- Carrier of a vacuum gripper: a robot bolts on above, eight arms are clamped below, two a side. Positions are from its centre.
- Robot screws: four M6 on a 50 mm circle at 45°; four M5 on a 31.5 mm circle, on the axes; four M5 on a 70 mm square; six M5 in two columns 50 to 55 mm apart, rows 20 mm apart.
- Each arm hangs on two M5 screws, 19 mm apart, on a line 135 mm out. The pair's middle is set 20 to 70 mm from the side's middle.
- The screws rise 6 mm above the carrier's underside into nuts 10 mm square. Tongues under the nuts, 5.6 mm wide and 2 mm deep, must be kept from turning. The nuts get dragged along at each setting.
- Nuts on the arms, as they are turned, come within 151 mm of the centre, at the carrier's level.
- Load: 14.8 N a side, up to 207.5 mm out; drop there up to 2 mm.
- Up to 1.2 kg, low cost, 300 a year.

The job is a flat part full of slots and holes, so I laser-cut it from 3 mm S355. It is 300 mm square, which keeps its edge 1 mm clear of the arms' nuts as they are turned; an arm pushed further in stops with its nut on the edge.

The narrow spokes govern the drop. With a 6 mm slot, 24 mm of width is left over 70 mm, and the load point drops 14.8 × (157.5³ − 87.5³) / (3 × 210,000 × 54) = 1.4 mm. In 3 mm aluminium it would be 4.2 mm. Aluminium 5 mm thick is stiff enough, but the screws would reach only 1 mm past it into the nuts' bodies.

Uncut, the plate would weigh 2.1 kg; four windows and the slots bring it to 1.0 kg. The rim slots are 6 mm wide, so the tongues slide but can't turn. Short slots take the two columns of M5, whose spacing varies, and the 31.5 mm circle. The M6 holes leave webs of 1.6 mm to the column slots, the thinnest on the plate. Further slots lie in the corners and spokes.

Zinc with a black passivation covers the tracks, where dragged nuts would flake paint.

The part in CadQuery (millimetres):

```python
"""Frame plate."""

import cadquery as cq

PLATE = 300
PLATE_T = 3
PLATE_R = 50
RIM = 30
SPOKE = 30
WIDE_SPOKE = 60
HUB = 100
WINDOW_R = 10
SLOT_W = 6
RIM_SLOT = 170  # between the centres of its ends
SPOKE_SLOT = (50, 120)
TWIN_SLOT_PITCH = 30
TRACK = (PLATE - RIM) / 2  # middle line of the rim slots
CORNER = PLATE / 2 - PLATE_R  # centre of the corner arcs
CENTRE_HOLE = 20
BOLT_HOLE = 5.5  # clearance for M5, ISO 273
FLANGE_SLOT = (15, 17.5)  # four, for the screws of an ISO 9409-1-31.5-4-M5 flange
FLANGE_PCD, FLANGE_HOLE = 50, 6.6  # ISO 9409-1-50-4-M6 flange; clearance for M6, ISO 273
SIDE_SLOT = (25, 27.5)
SIDE_SLOT_PITCH = 20
BOLT_SQUARE = 70


def window(spoke):
    """Window in the +x +y quarter, beside a vertical spoke of the given width."""
    x, y, hub, rim, r = spoke / 2, SPOKE / 2, HUB / 2, PLATE / 2 - RIM, WINDOW_R
    outline = (
        cq.Workplane()
        .moveTo(hub + r, y)
        .lineTo(rim - r, y)
        .tangentArcPoint((rim, y + r), relative=False)
        .lineTo(rim, CORNER)
        .tangentArcPoint((CORNER, rim), relative=False)
        .lineTo(x + r, rim)
        .tangentArcPoint((x, rim - r), relative=False)
        .lineTo(x, hub + r)
        .tangentArcPoint((x + r, hub), relative=False)
    )
    # Beside the wide spoke the two arcs meet without a straight
    if hub - x > 2 * r:
        outline = outline.lineTo(hub - r, hub)
    return (
        outline.tangentArcPoint((hub, hub - r), relative=False)
        .lineTo(hub, y + r)
        .tangentArcPoint((hub + r, y), relative=False)
        .close()
        .extrude(PLATE_T)
    )


plate = (
    cq.Workplane()
    .rect(PLATE, PLATE)
    .extrude(PLATE_T)
    .edges("|Z")
    .fillet(PLATE_R)
)
for opening in (window(WIDE_SPOKE), window(SPOKE).mirror("XZ")):
    plate = plate.cut(opening).cut(opening.mirror("YZ"))

# Slots in the rim, its corners and the spokes
rim_slots = (
    cq.Workplane()
    .polarArray(TRACK, 0, 360, 4)
    .slot2D(RIM_SLOT + SLOT_W, SLOT_W, 90)
    .extrude(PLATE_T)
)
plate = plate.cut(rim_slots)

track_r = TRACK - CORNER
inner, outer = track_r - SLOT_W / 2, track_r + SLOT_W / 2
diagonal = 0.5**0.5
corner_slot = (
    cq.Workplane(origin=(CORNER, CORNER, 0))
    .moveTo(outer, 0)
    .threePointArc((outer * diagonal, outer * diagonal), (0, outer))
    .threePointArc((-SLOT_W / 2, track_r), (0, inner))
    .threePointArc((inner * diagonal, inner * diagonal), (inner, 0))
    .threePointArc((track_r, -SLOT_W / 2), (outer, 0))
    .close()
    .extrude(PLATE_T)
)
for angle in (0, 90, 180, 270):
    plate = plate.cut(corner_slot.rotate((0, 0, 0), (0, 0, 1), angle))

middle, length = sum(SPOKE_SLOT) / 2, SPOKE_SLOT[1] - SPOKE_SLOT[0]
spoke_slots = (
    cq.Workplane()
    .polarArray(middle, 180, 180, 3)
    .slot2D(length + SLOT_W, SLOT_W)
    .extrude(PLATE_T)
)
twin_slots = (
    cq.Workplane()
    .pushPoints([(-TWIN_SLOT_PITCH / 2, middle), (TWIN_SLOT_PITCH / 2, middle)])
    .slot2D(length + SLOT_W, SLOT_W, 90)
    .extrude(PLATE_T)
)
plate = plate.cut(spoke_slots).cut(twin_slots)

# Robot face
flange_slots = (
    cq.Workplane()
    .polarArray(sum(FLANGE_SLOT) / 2, 0, 360, 4)
    .slot2D(FLANGE_SLOT[1] - FLANGE_SLOT[0] + BOLT_HOLE, BOLT_HOLE)
    .extrude(PLATE_T)
)
side_slots = (
    cq.Workplane()
    .rarray(sum(SIDE_SLOT), SIDE_SLOT_PITCH, 2, 3)
    .slot2D(SIDE_SLOT[1] - SIDE_SLOT[0] + BOLT_HOLE, BOLT_HOLE)
    .extrude(PLATE_T)
)
centre_hole = cq.Workplane().circle(CENTRE_HOLE / 2).extrude(PLATE_T)
flange_holes = (
    cq.Workplane()
    .polarArray(FLANGE_PCD / 2, 45, 360, 4)
    .circle(FLANGE_HOLE / 2)
    .extrude(PLATE_T)
)
bolt_holes = (
    cq.Workplane()
    .rarray(BOLT_SQUARE, BOLT_SQUARE, 2, 2)
    .circle(BOLT_HOLE / 2)
    .extrude(PLATE_T)
)
plate = (
    plate.cut(flange_slots)
    .cut(side_slots)
    .cut(centre_hole)
    .cut(flange_holes)
    .cut(bolt_holes)
)

result = plate
```
